Please design the clamp that anchors five lines where their loop begins in a robot's base. The loop rolls as the turret swings 170 degrees either way and tugs at the lines; they must neither creep nor be crushed.

Measured outward from the turret's axis, the lines cross under the clamp side by side, square to it:
- 8 mm line at 101.5
- 6 mm lines at 110.5, 118.5 and 126.5
- 10 mm line at 136.5

They lie on a smooth plastic sheet 2 mm thick. Under it is an iron floor with M4 threads at 93 and 146 on the same radius; the sheet has holes there. The pedestal inside has a radius of 83. Screws are driven from above.

The sheaths are soft polyurethane. Yearly need: 300.

Five lines of three sizes can't be held by a flat bar: the 10 mm line would take all the force. Each gets an arched seat of its own, as wide as the line and 0.9 of it high, so every sheath is squeezed by a tenth: 9, 7.2 and 5.4 mm high.

Acetal is kinder to the sheaths than metal edges, and it mills cleanly. Moulding would need a tool for 300 pieces a year. The profile is milled through a 14 mm thick plate; the narrowest seat still takes a 6 mm cutter.

Webs of 2 mm stand between the seats. Above the tallest seat there are 18 mm of solid bar, 27 in all, so it stays straight between screws 53 apart. The two 4.5 mm holes leave 2.25 mm to the ends and to the nearest seats.

The model, in build123d:

```python
"""Loop clamp."""

import math
from typing import NamedTuple
from build123d import *

PITCH = {3: 0.5, 4: 0.7, 5: 0.8, 6: 1, 8: 1.25, 10: 1.5, 12: 1.75, 14: 2}
CLEARANCE = {3: 3.4, 4: 4.5, 5: 5.5, 6: 6.6, 8: 9, 10: 11, 14: 15.5}
COUNTERBORE = {3: 6, 4: 8, 5: 10, 6: 11, 8: 15, 10: 18, 14: 24}
ADD = Mode.ADD
CUT = Mode.SUBTRACT


def spot(axis, level, p=(0, 0)):
    return Vector({"X": (level, p[0], p[1]), "Y": (p[0], level, p[1]), "Z": (p[0], p[1], level)}[axis])


def plane(axis, level):
    return {"X": Plane.YZ.offset(level), "Y": Plane.XZ.offset(-level), "Z": Plane.XY.offset(level)}[axis]


def seat(axis, level, way=1, p=(0, 0), turn=0):
    """Where a piece stands whose own z points that way along the axis."""
    return Plane(spot(axis, level, p), spot(axis, 0, (1, 0)), spot(axis, way)).location * Rot(0, 0, turn)


def across(axis, v):
    """A point's level on the axis, and its two coordinates across it."""
    x, y, z = (round(c, 3) for c in v)
    return {"X": (x, (y, z)), "Y": (y, (x, z)), "Z": (z, (x, y))}[axis]


def oblong(u0, u1, v0, v1, r=0):
    return [(u0, v0, r), (u1, v0, r), (u1, v1, r), (u0, v1, r)]


def bends(corners):
    """Each corner with its radius, the headings into and out of it, and the angle that it turns to the left."""
    points = [Vector(c[0], c[1]) for c in corners]
    for k, p in enumerate(points):
        a, b = (p - points[k - 1]).normalized(), (points[(k + 1) % len(points)] - p).normalized()
        yield p, corners[k][2] if len(corners[k]) > 2 else 0, a, b, math.atan2(a.cross(b).Z, a.dot(b))


def inset(corners, t, least=1):
    """The outline moved inward by t; no round corner ends up tighter than least."""
    hand, out = math.copysign(1, sum(b[4] for b in bends(corners))), []
    for p, r, a, b, turn in bends(corners):
        q = p + Vector(-(a + b).Y, (a + b).X) * (hand * t / (1 + a.dot(b)))
        out.append((q.X, q.Y, r and max(r - t * hand * math.copysign(1, turn), least)))
    return out


def strokes(corners):
    """The outline as lines (start, end) and arcs (start, middle, end)."""
    arcs = []
    for p, r, a, b, turn in bends(corners):
        reach = r * math.tan(abs(turn) / 2)
        arcs.append([p - a * reach, p + (b - a).normalized() * (r / math.cos(turn / 2) - r) if r else p, p + b * reach])
    out = []
    for this, following in zip(arcs, arcs[1:] + arcs[:1]):
        if (following[0] - this[2]).length < 1e-4:
            this[2] = following[0]
        out += [tuple(this)] * ((this[2] - this[0]).length > 1e-4) + [(this[2], following[0])] * (this[2] is not following[0])
    return out


def outline_face(corners):
    return Face(Wire([Edge.make_line(*s) if len(s) == 2 else Edge.make_three_point_arc(*s) for s in strokes(corners)]))


def sketch(axis, level, corners):
    return plane(axis, level) * outline_face(corners)


def prism(axis, corners, a, b, draft=0, mode=ADD, edge=0):
    """An outline extruded from level a to level b; with draft it narrows on the way, and edge rounds its far end."""
    along = spot(axis, b - a).normalized()
    if edge:
        with BuildPart(mode=Mode.PRIVATE) as p:
            prism(axis, corners, a, b, draft)
            fillet(p.faces().sort_by(Axis((0, 0, 0), along))[-1].edges(), edge)
        return add(p.part, mode=mode)
    if draft:
        top = inset(corners, abs(b - a) * math.tan(math.radians(draft)))
        return loft([sketch(axis, a, corners), sketch(axis, b, top)], ruled=True, mode=mode)
    return extrude(sketch(axis, a, corners), abs(b - a), dir=along, mode=mode)


def turned(axis, profile, centre=(0, 0), mode=ADD):
    """A profile of (diameter, level) or (diameter, level, radius) revolved about the axis."""
    corners = [(c[0] / 2, *c[1:]) for c, following in zip(profile, profile[1:] + profile[:1]) if math.dist(c[:2], following[:2]) > 1e-6]
    origin, outward, along = spot(axis, 0, centre), spot(axis, 0, (1, 0)), spot(axis, 1)
    return revolve(Plane(origin, outward, outward.cross(along)) * outline_face(corners), Axis(origin, along), mode=mode)


class Holes(NamedTuple):
    """Holes from a level, that way along the axis. kind: drill, flat (a counterbore), ream, or tap (to the depth of thread)."""
    axis: str
    points: list
    level: float
    way: int
    d: float
    depth: float
    kind: str = "drill"
    thread: float = 0
    pitch: float = 0

    @property
    def drill(self):
        return round(self.d - self.pitch + 0.01, 1) if self.kind == "tap" else self.d - 0.2 if self.kind == "ream" else self.d

    def threads(self):
        return [{"male": False, "d": self.d, "pitch": self.pitch, "from": list(spot(self.axis, self.level, p)),
                 "to": list(spot(self.axis, self.level + self.way * self.thread, p))} for p in self.points]


def tapped(axis, points, level, way, size, thread, pitch=None, depth=None):
    pitch = pitch or PITCH[size]
    return Holes(axis, points, level, way, size, depth or thread + 2 * pitch, "tap", thread, pitch)


def drill(*groups):
    for h in groups:
        point = 0 if h.kind == "flat" else h.drill / 2 / math.tan(math.radians(59))
        sized = [(h.d, 0), (h.d, h.thread), (h.drill, h.thread)] if h.thread else [(h.d, 0)]
        tool = turned("Z", [(0, 0), *sized, (h.drill, h.depth), (0, h.depth + point)], mode=Mode.PRIVATE)
        add([seat(h.axis, h.level, h.way, p) * tool for p in h.points], mode=CUT)


class Bolts(NamedTuple):
    """A set of screws: their heads bear at one level, and the tapped piece begins at another."""
    axis: str
    points: list
    head: float
    face: float
    size: int
    length: int
    kind: str = "ISO4762"

    @property
    def way(self):
        return 1 if self.face > self.head else -1

    def clear(self, above=0):
        return Holes(self.axis, self.points, self.head - self.way * above, self.way, CLEARANCE[self.size], abs(self.face - self.head) + above + 0.5)

    def sunk(self, depth):
        return Holes(self.axis, self.points, self.head - self.way * depth, self.way, COUNTERBORE[self.size], depth, "flat")

    def tap(self):
        thread = math.ceil(self.length - abs(self.face - self.head) + 1.5 * PITCH[self.size])
        return tapped(self.axis, self.points, self.face, self.way, self.size, thread)

    def through(self, wall):
        return tapped(self.axis, self.points, self.face, self.way, self.size, wall + 2 * PITCH[self.size])

    def moved(self, place):
        """The same screws as seen from the link in which their piece stands at that place."""
        at = lambda level, p=(0, 0): (place * Pos(spot(self.axis, level, p))).position
        axis = max("XYZ", key=lambda a: abs(across(a, at(1) - at(0))[0]))
        return self._replace(axis=axis, points=[across(axis, at(0, p))[1] for p in self.points], head=across(axis, at(self.head))[0], face=across(axis, at(self.face))[0])

    def places(self):
        return [seat(self.axis, self.head, -self.way, p) for p in self.points]


WASHER_M4 = (4.3, 9, 0.8)
WELD_CABLE = 15
HOSE = 6
BASE_FLOOR = (5, 16)  # its underside and top
SLIDE_LEVEL = BASE_FLOOR[1] + 2  # the cable loops roll on an acetal ring
LINES = {  # diameter, the radius of its lane, and the side on which it loops: the signals keep to the other side from the welding current
    "J1 power": (8, 110, 1), "gas": (HOSE, 119, 1), "J1 encoder": (6, 127, 1), "J2 encoder": (6, 135, 1), "arm signals": (10, 145, 1),
    "J2 power": (10, 111, -1), "arm power": (13, 125.5, -1), "welding": (WELD_CABLE, 142.5, -1),
}
LOOP_SHIFT = 8.5
LOOP_COMB, LOOP_COMB_WIDTH = oblong(88.5, 150.5, 0, 27, 2), 14
LOOP_GRIP = 0.9  # a seat is as wide as its line, and so much of it high
LOOP_BOLT = Bolts("Z", [(93, 0), (146, 0)], LOOP_COMB[2][1] + WASHER_M4[2], BASE_FLOOR[1] - SLIDE_LEVEL, 4, 35)


def loop_seats(side):
    """The diameter of each line on that side, and the radius at which it is clamped."""
    return [(d, r - LOOP_SHIFT) for d, r, on in LINES.values() if on == side]


def comb_outline(side):
    (inner, foot, _), (outer, _, _), *back = LOOP_COMB
    seats = [corner for d, r in loop_seats(side) for corner in ((r - d / 2, foot, 0), (r - d / 2, LOOP_GRIP * d, d / 2), (r + d / 2, LOOP_GRIP * d, d / 2), (r + d / 2, foot, 0))]
    return [(inner, foot, 0), *seats, (outer, foot, 0), *back]


side = 1

with BuildPart() as p:
    prism("Y", comb_outline(side), -LOOP_COMB_WIDTH / 2, LOOP_COMB_WIDTH / 2)
    drill(LOOP_BOLT.clear())

result = p.part
```
